- The pivot of a cable cutter's moving handle, which swings through 32.5°.
- Datum: z = 0 is the front face of the back plate; +z points to the cover.
- Back plate: 8.00 mm bore from z = -5.5 to -2.5, open space behind.
- Handle cheeks: 8 mm bores at z = -2.25 to -0.25 and 9.75 to 11.75.
- Cover: 8 mm bore at z = 12 to 14.5. It goes on after the handle, from the front, and must come off for repair.
- Load across the pin: 5.6 kN at the rear cheek and 2.6 kN at the front one, repeated at every squeeze.
- A hardened pawl touches the pin between z = 0.1 and 5.1 each time the handle opens.
- The pin must not turn or creep in the back plate.
- Greased, but open to grit; 10,000 a year.

Held only in the back plate, the pin would carry 5.6 kN × 2.75 mm + 2.6 kN × 14.75 mm = 54 Nm. With the cover as a second support the peak falls to about 14 Nm, or 280 MPa in a 7.97 mm shank. So the pin runs right through the cover.

The seat is 8.02 mm in diameter, a press fit over the 3 mm of bore. A 12 mm head behind the plate stops it from being pulled through. From z = -2.5 forward it is ground to 7.97 mm, which gives the handle and cover 0.03 mm of play.

A groove 0.25 mm in front of the cover takes a standard 8 mm circlip, which comes off for repair.

It is headed from 42CrMo4 wire and hardened to 52 HRC, because the handle and the pawl both rub on it.

The part in CadQuery (millimetres):

```python
"""Handle pin."""

import cadquery as cq

BLADE_T = 5.5
ROOM, COVER_T = 12, 2.5  # from the fixed blade to the cover
COVER_FRONT = ROOM + COVER_T
RUN = 0.03  # play of a ground pin in its bore
PIVOT_D = 8
SEAT = 2.5
PIN_HEAD_D, PIN_HEAD_H, PIN_SEAT_D = 12, 2.5, PIVOT_D + 0.02  # pressed into the fixed blade
PIN_END, CIRCLIP_D, CIRCLIP_T, CIRCLIP_Z = 17.5, 7.6, 0.8, COVER_FRONT + 0.25  # DIN 471 8 circlip


def tube(outer, bore, length):
    return cq.Workplane("XY").circle(outer / 2).circle(bore / 2).extrude(length)


head, seat, shank, back = PIN_HEAD_D / 2, PIN_SEAT_D / 2, (PIVOT_D - RUN) / 2, -BLADE_T - PIN_HEAD_H
pin = (
    cq.Workplane("XZ")
    .polyline([(0, PIN_END), (shank - 0.4, PIN_END), (shank, PIN_END - 0.4), (shank, -SEAT), (seat, -SEAT), (seat, -BLADE_T),
               (head, -BLADE_T), (head, back), (0, back)])
    .close()
    .revolve(360, (0, 0, 0), (0, 1, 0))
    .faces("<Z").edges().fillet(0.6)
    .cut(tube(PIN_HEAD_D, CIRCLIP_D, CIRCLIP_T + 0.1).translate((0, 0, CIRCLIP_Z)))
)

result = pin
```
